Between a servo motor's shaft and its encoder we need a link that forgives small offsets but has no play: the encoder reads 131,072 steps a turn.

The two shaft faces stand 3.5 mm apart; call the motor's z = 0. Each carries two opposite dogs, 3 mm high, between radii 5 and 8 mm. The motor's are 5 and 2.5 mm wide; the encoder's, at right angles to them, 4 and 2.5. Seen from the encoder, its 4 mm dog stands a quarter turn anticlockwise from the motor's 5 mm one. The flanks of all four are chamfered by 0.5 mm at the tip. The motor's shaft has a centre hole, 5.3 mm at its mouth and tapering at 60°; the encoder's face is flat.

Driving the encoder takes 1.5 N at the dogs at most. The link must give way sideways under about 3 N, so that it doesn't strain the encoder's small bearings. It may go together in one position only, since the stored zero depends on it. The housing leaves a 37 mm hole round it. Temperature 90 °C, speed 3000 rpm, 10,000 a year.

An Oldham plate takes the offset: each pair of dogs slides in its own pair of windows. Play of 0.01 mm at the dogs is already some 30 steps, so every window has a springy finger that presses the dog against a rigid flank.

The finger is 1.4 mm thick in a 1.5 mm plate and bends 0.15 mm over 8.4 mm. In PPS-GF40, at about 14.7 GPa, that gives 3.8 N, well above the 1.5 N drive. At 90 °C, where PPS begins to soften, some of this force goes with time, and only a fifth can be spared: the 1.5 N drive and half of the 3 N that slides the plate (below) can act on one dog together, and would lift it off its flank if the finger held it with less than 3 N. A soak of moulded plates at 90 °C must show that this much is left. Fingers and plate come out of one mould.

To slide, the plate must overcome friction on both sides of two dogs: 4 x 3.8 N at a coefficient of 0.2 is 3 N, just what is allowed. So the windows must be greased; dry, at 0.3 or more, it would take over 4.5 N. Should the soak leave less than 3 N in the fingers, a slicker grease helps: at 0.1, some 2.1 N would still hold the dogs.

The plate is 35 mm across, 1 mm clear of the hole. Bosses 0.75 mm high on both faces keep it between the shafts with 0.25 mm of float each side. Windows of unequal width prevent a wrong angle. A 3 mm pip enters the motor's centre hole and would strike the encoder's flat face, so the plate can't be turned over.

The part in build123d (millimetres):

```python
"""Coupling. Here z = 0 is the plate's face toward the motor, 1 mm from the motor's shaft face in mid-float; Z points to the encoder, X to the motor's 5 mm dog."""

from build123d import *

STEEP_DRAFT = 6
MOULD_DRAFT = 1
MOTOR_DOGS = (5, 2.5)
ENCODER_DOGS = (4, 2.5)
COUPLING_D = 35
COUPLING_T = 1.5
COUPLING_BOSS, COUPLING_PIP = (6.8, 0.75), (3, 1.5)  # diameter, height; the bosses keep the plate where both pairs of dogs are full width
WINDOW_FROM, SPRING_TIP, SPRING_ROOT, SPRING_T, SPRING_SLIT = 3.7, 5.2, 14.5, 1.4, 1
SPRING_PAD_L, SPRING_PAD_H, SPRING_GRIP = 1.8, 0.5, 0.15


def outline(corners, plane=Plane.XY):
    """A face through the corners; a third number rounds a corner."""
    with BuildSketch(plane) as sketch:
        with BuildLine():
            FilletPolyline(*[c[:2] for c in corners], radius=[c[2] if len(c) > 2 else 0 for c in corners], close=True)
        make_face()
    return sketch.sketch


def coupling_window(width):
    """The window along X for a dog of that width, round its finger as this stands when free."""
    pad, r = width / 2 - SPRING_GRIP, 0.4
    face = pad + SPRING_PAD_H
    back, wall = face + SPRING_T, face + SPRING_T + SPRING_SLIT
    return outline([(WINDOW_FROM, -width / 2, r), (SPRING_ROOT, -width / 2, r), (SPRING_ROOT, face, r), (SPRING_TIP + SPRING_PAD_L + 2 * SPRING_PAD_H, face, r),
                    (SPRING_TIP + SPRING_PAD_L, pad, r), (SPRING_TIP, pad, r), (SPRING_TIP, back, r), (SPRING_ROOT, back, r), (SPRING_ROOT, wall, r),
                    (SPRING_TIP - SPRING_PAD_H, wall, r), (WINDOW_FROM, back, r)])


widths = MOTOR_DOGS[0], ENCODER_DOGS[0], MOTOR_DOGS[1], ENCODER_DOGS[1]
windows = [Rot(Z=90 * k) * coupling_window(width) for k, width in enumerate(widths)]
with BuildPart() as plate:
    with BuildSketch():
        Circle(COUPLING_D / 2)
    extrude(amount=COUPLING_T, taper=MOULD_DRAFT)
    for window in windows:
        extrude(window, COUPLING_T, dir=(0, 0, 1), mode=Mode.SUBTRACT)
    front = Plane.XY.reverse()
    for face, (diameter, height) in ((Plane.XY.offset(COUPLING_T), COUPLING_BOSS), (front, COUPLING_BOSS), (front.offset(COUPLING_BOSS[1]), COUPLING_PIP)):
        with BuildSketch(face):
            Circle(diameter / 2)
        extrude(amount=height, taper=STEEP_DRAFT)

result = plate.part
```
